Sheets like this are stacked into the rotating core of a two-pole brushed motor.

- Shaft: solid steel, 10.03 mm, gripping the sheets. It may carry flux.
- Stack: 32 mm long.
- Magnets: two arcs of 135 degrees with an inside diameter of 42 mm. The running gap must be at least 0.4 mm a side.
- Field in the gap under the poles: up to 0.45 T.
- Commutator: twelve bars, so twelve coils of 24 turns in 0.71 mm wire. Each slot holds two coil sides, 48 wires, inside a liner.
- Wire is laid in from outside, through the slot mouths.
- Speed 3,200 rpm, so the field in the steel goes through about 53 cycles a second.
- Needed: 192,000 a year.

At 192,000 a year a stamping die is the obvious tool. The strip is coated M400-50A, 0.5 mm thick, so 64 sheets make the stack and eddy currents stay within each sheet.

The outside is 41 mm, which leaves 0.5 mm to the magnets. Twelve slots match the twelve coils.

Tooth width is a trade between iron and copper. Each tooth collects the flux of a 10.7 mm pitch. At 2.9 mm wide it carries 0.45 x 10.7 / 2.9 = 1.7 T, close to where this steel saturates. The slot that remains has about 43 mm², and 48 wires fill 19 mm² of it, or 44%, which leaves room for the liner and for winding.

The hub is 19 mm across. With the steel shaft inside, it carries a pole's flux at about 1.1 T. The slot mouths are 2.2 mm wide, three times the wire, between tooth tips 1.5 mm deep.

CAD program (build123d, mm):

```python
"""Armature lamination."""

from build123d import *

SHEET = 0.5
TOOTH_TIP = 1.5
SLOT_MOUTH = 2.2
ARMATURE_D = 41
ARMATURE_HUB = 19
ARMATURE_SLOTS = 12
ARMATURE_TOOTH = 2.9
ARMATURE_BORE = 10


def armature_slots(liner=0.0):
    with BuildSketch() as slots:
        Circle(ARMATURE_D / 2 - TOOTH_TIP - liner)
        Circle(ARMATURE_HUB / 2 + liner, mode=Mode.SUBTRACT)
        with PolarLocations(ARMATURE_D / 4, ARMATURE_SLOTS):
            Rectangle(ARMATURE_D / 2, ARMATURE_TOOTH + 2 * liner, mode=Mode.SUBTRACT)
    return slots.sketch


def armature_openings():
    with BuildSketch() as openings:
        add(armature_slots())
        with PolarLocations(ARMATURE_D / 2 - TOOTH_TIP, ARMATURE_SLOTS, 180 / ARMATURE_SLOTS):
            Rectangle(2 * TOOTH_TIP + 0.6, SLOT_MOUTH)
    return openings.sketch


with BuildPart() as piece:
    with BuildSketch():
        Circle(ARMATURE_D / 2)
        Circle(ARMATURE_BORE / 2, mode=Mode.SUBTRACT)
        add(armature_openings(), mode=Mode.SUBTRACT)
    extrude(amount=SHEET)

result = piece.part
```
